Background: the cutting head of a small CNC mill slides up and down on a pair of these. Each is held between two horizontal plates of the carriage.

What it has to meet:

- Head: ball bushes for a 12 mm h6 shaft, two on each rod, with rubber wipers, sliding over 38 mm.
- Plates: inner faces 100 mm apart. Each has a 12.02 mm seat, 2.5 mm deep, with a 5.5 mm hole on its axis through the remaining 7.5 mm.
- The plates must be drawn firmly together against the pair.
- Load: the 30 N cutting force acts far below the head, and a 100 N vertical push acts 43.5 mm in front of the rods. Together they press the lower bush sideways on each rod with up to 120 N.
- Recirculating balls run on the same strip for the machine's whole life, with some fine dust about.
- Bushes are pushed on over the end by hand.
- Two in each machine, 3,000 a year.

Balls running on one strip would groove soft steel, so this is hardened, ground shaft bought to 12 mm h6. It is cut to 105 mm, which is the 100 mm between the plates plus two seats of 2.5 mm.

Bending isn't a concern: 120 N in the middle gives 120 x 100³/(48 x 205,000 x 1,018) = 0.012 mm.

Each end is faced and tapped M5, so one axial screw pulls the plate onto the rod. The shaft must have a soft core under its hard skin, or the tap would break. A 20 mm screw goes 12.5 mm in after the plate. The thread is 15 mm deep and the drill goes to 19 mm, which leaves room for the tap's lead and chips.

A 0.5 mm chamfer on both ends helps the rod into its seat and spares the wipers when a bush goes on.

CAD program (CadQuery, mm):

```python
"""Lift rod."""

import math
import cadquery as cq

M5 = 5
M5_CORE = 4.2
EDGE = 0.5  # chamfer on turned ends
WEB_HEIGHT = 100
ROD_D = 12
ROD_SINK = 2.5
ROD_THREAD = 15
ROD_DRILL = 19
LIFT_ROD = WEB_HEIGHT + 2 * ROD_SINK


def blind_hole(d, depth, drill, drill_depth):
    """A cutter for a hole that runs down from z = 0 and ends in the drill's point."""
    tip = drill_depth + drill / 2 / math.tan(math.radians(59))
    return turned((0, 0), (d / 2, 0), (d / 2, -depth), (drill / 2, -depth), (drill / 2, -drill_depth), (0, -tip))


def turned(*profile):
    return cq.Workplane("XZ").polyline(profile).close().revolve(360, (0, 0, 0), (0, 1, 0))


def round_bar(d, length):
    return cq.Workplane("XY").circle(d / 2).extrude(length).edges("%CIRCLE").chamfer(EDGE)


length = LIFT_ROD

hole = blind_hole(M5, ROD_THREAD, M5_CORE, ROD_DRILL)

result = (
    round_bar(ROD_D, length)
    .cut(hole.translate((0, 0, length)))
    .cut(hole.rotate((0, 0, 0), (1, 0, 0), 180))
)
```
